Both ends of a robot's hollow arm have a round opening, and a 40 mm bundle of leads passes through the middle of each. We need a closure that keeps out spatter and dust. Behind it is a grease plug, so it has to come off on site while the leads stay in place with their plugs on.

From the opening's centre: the hole in the casting is 123 mm across, and the machined face round it 150 mm. Six M4 threads lie on a 136 mm circle, the first on the x axis. The bundle sits in a slit rubber grommet for 3 mm sheet, with a 46 mm seat.

It carries no load beyond knocks. Both openings have the same pattern, and we build 300 robots a year.

A whole disc could only come off over the plugs, so the cap is split across its middle. The two halves are identical; one is turned round to meet the other, which leaves one part to stock for both openings.

Each half is cut from 3.04 mm S235, which fits the grommet's groove. The outside is 148 mm, just inside the machined face, and laps the opening by about 12 mm. The split runs along y, midway between screws, so each half keeps three of the six 4.5 mm holes and is held at its middle and near both ends. The straight edge is set back 0.1 mm, and two halves close with a gap of 0.2 mm that sealant fills.

A half circle of 46 mm takes the grommet. There is nothing to bend or tap. The pieces are laser cut, tumbled and painted.

CAD program (CadQuery, mm):

```python
"""Arm cap."""

import cadquery as cq

RUN = 0.1
SHEET = 3.04
CLEARANCE = {3: 3.4, 4: 4.5, 5: 5.5, 6: 6.6, 8: 9, 10: 11, 12: 13.5, 16: 17.5}
CAP_D = 150
GROMMET_HOLE = 46


def cap_blank():
    """Half a cap: a pair closes round the bundle, and comes off it for greasing or a change of harness"""
    half = cq.Workplane("XY").box(CAP_D, CAP_D, SHEET, centered=(False, True, False)).translate((RUN, 0, 0))
    return (
        cq.Workplane("XY")
        .circle(CAP_D / 2 - 1)
        .circle(GROMMET_HOLE / 2)
        .polarArray(136 / 2, 0, 360, 6)
        .circle(CLEARANCE[4] / 2)
        .extrude(SHEET)
        .intersect(half)
    )


result = cap_blank()
```
